- Lid and load deck of a tracked carrier robot: 50 kg spread on top, dust, rough handling.
- Axes in mm: X forward from deck middle, Y left from centreline, Z from ground.
- Hull below: outside Y ±125.4, X −172.4 to 218.4, rim at Z 169. Behind X −145 its side walls slope down at 48° to a back wall that ends at Z 135.5. M5 threads at X 0, ±112.5 with Y ±111.5, and X ±132 with Y ±53.5.
- Ahead of X 144 the hull is only a belly, rising 21° from Z 78 and narrowing 21° a side from Y ±127; the lid closes the rest.
- Payload: M6 on 130 x 130 about X 22.5; 4 mm holes, 59 along by 92 across, about X 73.5.
- Welded ribs underneath take the bending and hold the payload's M6 nuts.
- Panel fittings, seen from behind and above: voltmeter cut-out 45.5 x 26.5 at Y 37, button 16.2 at Y −26, socket 12.2 at Y −64.
- Keep clear: side spacers up to Z 123, motor screw heads 3.1 mm proud of the hull's sides up to Z 130, rear handle up to Z 121.
- 200 a year.

Ribs carry the load, so the lid itself can be thin: 1 mm stainless 304, laser cut as one blank and folded. That needs no tooling, and chipped paint doesn't rust.

The deck is 288 x 254 mm at Z 170. Inside the skirts there is 0.6 mm a side over the hull. Above the spacers the skirts end at Z 131, 8 mm clear of them but only 1 mm above the motor screws' heads, and the rear lip at Z 127, 6 mm above the handle.

Behind the deck the sheet falls at 48° over 30 mm. That gives a 45 mm long slope, enough for the 26.5 mm voltmeter cut-out, and it faces someone standing behind. In front, the nose falls at 21°, and cheeks folded from the skirts reach down to the belly, so the hull needs no walls there.

Screw holes are 5.5 mm for M5, so folding errors don't stop a screw. The M6 payload screws get 7 mm, 0.5 mm of play all round, because their nuts sit in the ribs and stray with the welding.

The model, in CadQuery:

```python
"""Cover."""

import cadquery as cq
from math import cos, radians, sin, tan

SIDES = {"right": -1, "left": 1}
CLEAR = {3: 3.4, 4: 4.5, 5: 5.5, 6: 6.6}  # clearance holes, ISO 273 medium
BRUSHED = 0.25  # edge break; brushes round it, and it is drawn as a chamfer
SHEET, BEND_R, SEAM, RELIEF = 1, 1, 0.4, 1.2  # sheet, inside bend radius, gap in seams, corner relief
DECK_Z, DECK_X, DECK_Y = 170, 144, 127  # height, half length, half width
TAIL_X, TAIL_ANGLE, LIP_Z = -174, 48, 127
NOSE_X, NOSE_ANGLE, CHIN_Z = 220, 21, 107
SKIRT_Z, SKIRT_STEP = 131, 12  # lower edge of the skirts and their deeper ends
FLOOR_Z = 78
TUB_TOP = DECK_Z - SHEET
TAIL_Y = DECK_Y - SHEET - SEAM
LAP = SHEET / cos(radians(NOSE_ANGLE)) + SEAM
TAIL_Z = DECK_Z + (TAIL_X + DECK_X) * tan(radians(TAIL_ANGLE))
SIDE_SCREWS = [(k * 112.5, s * 111.5) for s in (-1, 1) for k in (-1, 0, 1)]
END_SCREW_X, END_SCREW_Y = 132, 53.5
END_SCREWS = [(e * END_SCREW_X, s * END_SCREW_Y) for e in (-1, 1) for s in (-1, 1)]
PAYLOAD_HOLES = [(22.5, 130, 130, 7), (73.5, 59, 92, 4)]  # middle, pitch along, pitch across, diameter
PANEL_UP = 21  # from the foot of the rear slope to its fittings
METER_Y = 37
METER_CUT = (45.5, 26.5)
BUTTON_Y, BUTTON_HOLE, SOCKET_Y, SOCKET_HOLE = -26, 16.2, -64, 12.2  # 16 mm push button, M12 barrel socket


def polar(r, angle):
    return r * cos(radians(angle)), r * sin(radians(angle))


class Flange:
    def __init__(self, plane, parent, start, end, angle):
        self.plane, self.parent = plane, parent
        self.start, self.end, self.angle = start, end, angle


def setback(angle=90):
    """From the outside corner of a bend to where its radius starts."""
    return (BEND_R + SHEET) * tan(radians(angle) / 2)


def fold(parent, start, end, angle):
    """A flange on the edge of its parent plane from start to end (the parent lies to the left), folded away from the parent's +Z."""
    start, end = (cq.Vector(p).projectToPlane(parent) for p in (start, end))
    along = (start - end).normalized()
    normal = parent.zDir * cos(radians(angle)) - along.cross(parent.zDir) * sin(radians(angle))
    origin = (start + end) * 0.5 + (normal - parent.zDir) * BEND_R
    return Flange(cq.Plane(origin, along, normal), parent, start, end, angle)


def bend(flange):
    """The sheet's section where the flange's bend starts, turned through the bend."""
    along, up = flange.start - flange.end, flange.parent.zDir
    return (
        cq.Workplane(cq.Plane((flange.start + flange.end) * 0.5, along, along.cross(up)))
        .rect(along.Length, SHEET, centered=(True, False))
        .revolve(flange.angle, (0, -BEND_R), (-1, -BEND_R))
    )


def on(flange, *points):
    """Points of the product in the flange's own coordinates."""
    return [flange.plane.toLocalCoords(cq.Vector(p)).toTuple()[:2] for p in points]


def panel(flange, bends, *points):
    """The flange's flat, one sheet thick, with its edges broken where no bend starts.

    Its outline is its bend line, then the given corners, which run from the bend's start round to its end.
    """
    half = (flange.end - flange.start).Length / 2

    def free(e):
        middle = cq.Vertex.makeVertex(*e.Center().toTuple())
        return all(b.val().distance(middle) > 0.01 for b in bends)

    return (
        cq.Workplane(flange.plane)
        .polyline([(-half, 0), (half, 0), *points])
        .close()
        .extrude(SHEET)
        .edges(cq.selectors.PerpendicularDirSelector(flange.plane.zDir))
        .filter(free)
        .chamfer(BRUSHED)
    )


def straight(flange, bends, length):
    half = (flange.end - flange.start).Length / 2
    return panel(flange, bends, (half, length), (-half, length))


def taper(x):
    """How far nose, bow and cheeks have drawn in."""
    return (x - DECK_X) * tan(radians(NOSE_ANGLE))


def nose_point(x, s):
    return x, s * (DECK_Y - taper(x)), DECK_Z - taper(x)


def bow_point(x, s):
    return x, s * (DECK_Y - taper(x)), FLOOR_Z + taper(x)


def panel_plane(y):
    """On the outside of the rear slope: X to the right as seen from behind, Y up the slope."""
    dx, dz = polar(PANEL_UP, TAIL_ANGLE)
    return cq.Plane((TAIL_X + dx, y, TAIL_Z + dz), (0, -1, 0), (-dz, 0, dx))


def cover_flanges():
    deck, f = cq.Plane.XY(origin=(0, 0, TUB_TOP)), {}
    rear, front, side = -DECK_X + setback(TAIL_ANGLE), DECK_X - setback(NOSE_ANGLE), DECK_Y - setback()
    f["tail"] = fold(deck, (rear, side - RELIEF, 0), (rear, RELIEF - side, 0), TAIL_ANGLE)
    dx, dz = polar(setback(90 - TAIL_ANGLE), TAIL_ANGLE)
    f["lip"] = fold(f["tail"].plane, (TAIL_X + dx, TAIL_Y, TAIL_Z + dz), (TAIL_X + dx, -TAIL_Y, TAIL_Z + dz), 90 - TAIL_ANGLE)
    f["nose"] = fold(deck, (front, RELIEF - side, 0), (front, side - RELIEF, 0), NOSE_ANGLE)
    x = NOSE_X - polar(setback(90 - NOSE_ANGLE), NOSE_ANGLE)[0]
    f["chin"] = fold(f["nose"].plane, nose_point(x, -1), nose_point(x, 1), 90 - NOSE_ANGLE)
    for name, s in SIDES.items():
        skirt = fold(deck, *[(rear + RELIEF, s * side, 0), (front - RELIEF, s * side, 0)][::-s], 90)
        f[name + " skirt"] = skirt
        f[name + " cheek"] = fold(skirt.plane, *[(front, 0, FLOOR_Z + LAP), (front, 0, DECK_Z - setback() - RELIEF)][::-s], NOSE_ANGLE)
    return f


f = cover_flanges()
rear, front, side, top = f["tail"].start.x, f["nose"].start.x, DECK_Y - setback(), DECK_Z - setback() - RELIEF

cover = (
    cq.Workplane("XY", origin=(0, 0, TUB_TOP))
    .moveTo((rear + front) / 2, 0)
    .rect(front - rear, 2 * side)
    .pushPoints(SIDE_SCREWS + END_SCREWS)
    .circle(CLEAR[5] / 2)
)
for x, along, across, d in PAYLOAD_HOLES:
    cover = cover.pushPoints([(x + i * along / 2, j * across / 2) for i in (-1, 1) for j in (-1, 1)]).circle(d / 2)
cover = cover.extrude(SHEET).edges("%CIRCLE").chamfer(BRUSHED)
cover = cover.cut(
    cq.Workplane("XY", origin=(0, 0, TUB_TOP))
    .pushPoints([(x, s * side) for x in (rear, front) for s in (-1, 1)])
    .circle(RELIEF)
    .extrude(SHEET)
)

bends = [bend(flange) for flange in f.values()]
for b in bends:
    cover = cover.union(b)

foot = on(f["tail"], f["lip"].start)[0][1]
cover = cover.union(panel(f["tail"], bends, (TAIL_Y, RELIEF), (TAIL_Y, foot), (-TAIL_Y, foot), (-TAIL_Y, RELIEF)))
cover = cover.union(straight(f["lip"], bends, f["lip"].plane.origin.z - LIP_Z))

x = DECK_X + 4 * RELIEF
corners = on(f["nose"], nose_point(x, -1), f["chin"].start, f["chin"].end, nose_point(x, 1))
cover = cover.union(panel(f["nose"], bends, *corners))
cover = cover.union(straight(f["chin"], bends, f["chin"].plane.origin.z - CHIN_Z))

for name, s in SIDES.items():
    skirt, cheek = f[name + " skirt"], f[name + " cheek"]
    corners = [
        (-DECK_X - (DECK_Z - top) / tan(radians(TAIL_ANGLE)), top),
        (TAIL_X, TAIL_Z),
        (TAIL_X, LIP_Z),
        (TAIL_X + SKIRT_STEP, LIP_Z),
        (TAIL_X + SKIRT_STEP + SKIRT_Z - LIP_Z, SKIRT_Z),
        (DECK_X - 3 * SKIRT_STEP, SKIRT_Z),
        (DECK_X - SKIRT_STEP, FLOOR_Z + LAP),
        (front, FLOOR_Z + LAP),
        (front, top),
    ]
    cover = cover.union(panel(skirt, bends, *on(skirt, *[(x, 0, z) for x, z in corners])[::-s]))
    tip, x = NOSE_X - SHEET - SEAM, DECK_X + (DECK_Z - LAP - top) / tan(radians(NOSE_ANGLE))
    lap = cq.Vector(0, 0, LAP)
    corners = [cq.Vector(bow_point(tip, s)) + lap, *[cq.Vector(nose_point(at, s)) - lap for at in (tip, x)]]
    cover = cover.union(panel(cheek, bends, *on(cheek, *corners)[::-s]))

cover = cover.cut(
    cq.Workplane(panel_plane(0))
    .moveTo(-METER_Y, 0)
    .rect(*METER_CUT)
    .moveTo(-BUTTON_Y, 0)
    .circle(BUTTON_HOLE / 2)
    .moveTo(-SOCKET_Y, 0)
    .circle(SOCKET_HOLE / 2)
    .extrude(-SHEET)
)

result = cover
```
